- Seals and cushions a mower's plastic cover where a metal charging post passes through it. One sits above the cover and one below.
- Datum: post axis and the cover's two faces.
- Cover: formed sheet, 2.5 mm thick with some scatter, 20 mm hole.
- Post: 12 mm across inside the hole, with a shoulder 20 mm across above. It stands on the flat face of a metal pillar below, 20.4 mm across inside a 0.8 mm chamfer.
- Shoulder and lower face are always 7.5 mm apart, metal on metal, with the cover midway.
- The pair must hold the cover down without rattling, and keep it from touching the post.
- Rain, sun, trailer vibration.
- 1,600 a year.

The metal faces never come closer than 7.5 mm, so the rubber alone must take up the scatter of the formed cover. Each flange is 2.9 mm thick where 2.5 mm is free. The post's shoulder is no wider than the cover's hole, so the metal squeezes mostly the rubber inside the hole, and the cover is held by the flanges that spread past it. How firmly they hold it is to be tested.

The flange is 40 mm across, so it covers the 20 mm hole with 10 mm to spare all round. A collar of 19.8 mm enters the hole and centres the cover. It is 1.2 mm deep: two of them fit in 2.5 mm, and meet only when the post squeezes them. The bore of 11.6 to 11.8 mm grips the 12 mm post and seals along it.

EPDM stands sun and rain. The piece is compression-moulded and parts under the flange, with a slight taper on collar, rim and bore. The same shape serves above and below.

The part in CadQuery (millimetres):

```python
"""Post bush. Rubber, as it is before the post squeezes it: the post seats on its pillar however thick the cover comes out."""

import cadquery as cq

POST_BUSH_D, POST_BUSH_T, POST_SQUEEZE = 40, 2.5, 0.4


def turned(profile):
    """A body of revolution about z from its half section (diameter, z)."""
    return (
        cq.Workplane("XZ")
        .polyline([(d / 2, z) for d, z in profile])
        .close()
        .revolve(360, (0, 0, 0), (0, 1, 0))
    )


top = POST_BUSH_T + POST_SQUEEZE

result = turned([(19.7, -1.2), (19.8, 0), (POST_BUSH_D, 0), (POST_BUSH_D - 0.2, top), (11.8, top), (11.6, -1.2)])
```
